A small relay switches 3 A at 250 V AC, resistive, through eight of these stationary contacts; that makes 2.4 million a year. Each is fastened in a 1 mm hole in a brass blade, 0.5 mm thick and 3.2 mm wide, with the hole's centre 1.5 mm from the blade's end. From the blade's front face, the crown of the contact must stand 0.45 mm out, since this sets the switching gap. A domed silver contact, 2 mm across, meets it with 0.11 to 0.14 N and slides slightly as it does. Behind the blade at least 0.6 mm is free.

With only a tenth of a newton to press the faces together, I want a surface that stays conductive, so the contact is fine silver. A solid rivet headed from wire wastes none of it and fastens itself.

The head is 2 mm across, to match its partner, and 0.45 mm high. Its last 0.1 mm is a shallow dome, so the two touch near the middle even when slightly tilted. The head holds 1.26 mm³, which is 2.2 diameters of 0.9 mm wire, short enough to upset without buckling.

The 0.9 mm shank enters the 1 mm hole freely. Riveting swells it to fill the hole, which gives a tight current path, and forms a closing head 1.5 mm across and 0.3 mm high. That stays within the room behind the blade. The contact is drawn in this riveted state.

The part in build123d (millimetres):

```python
"""Fixed contact."""

from build123d import *

BLADE_T = 0.5
CONTACT_D = 2
CONTACT_H = 0.45
DOME_H = 0.1
SHANK_D = 1
CONTACT_WIRE = 0.9
CONTACT_RIVET = (1.5, 0.3, SHANK_D - CONTACT_WIRE)


def plug_plane(z):
    return Plane.XY.offset(z)


def contact_head():
    with BuildPart() as head:
        with BuildSketch(Plane.XZ):
            with BuildLine():
                rim = (CONTACT_D / 2, CONTACT_H - DOME_H)
                Polyline((0, CONTACT_H), (0, 0), (CONTACT_D / 2, 0), rim)
                TangentArc((0, CONTACT_H), rim, tangent=(1, 0))
            make_face()
        revolve(axis=Axis.Z)
    return head.part


def rivet(d, grip, head, upset):
    """A shank below z = 0 that fills its hole, with its closing head; or the thinner, plain one that gives both."""
    head_d, head_h, play = head
    steps = [(d, grip), (head_d, head_h)] if upset else [(d - play, (d**2 * grip + head_d**2 * head_h) / (d - play) ** 2)]
    with BuildPart() as shank:
        for level, (across, length) in zip((0, -grip), steps):
            with BuildSketch(plug_plane(level)):
                Circle(across / 2)
            extrude(amount=-length)
    return shank.part


upset = True

with BuildPart() as contact:
    add(contact_head())
    add(rivet(SHANK_D, BLADE_T, CONTACT_RIVET, upset))

result = contact.part
```
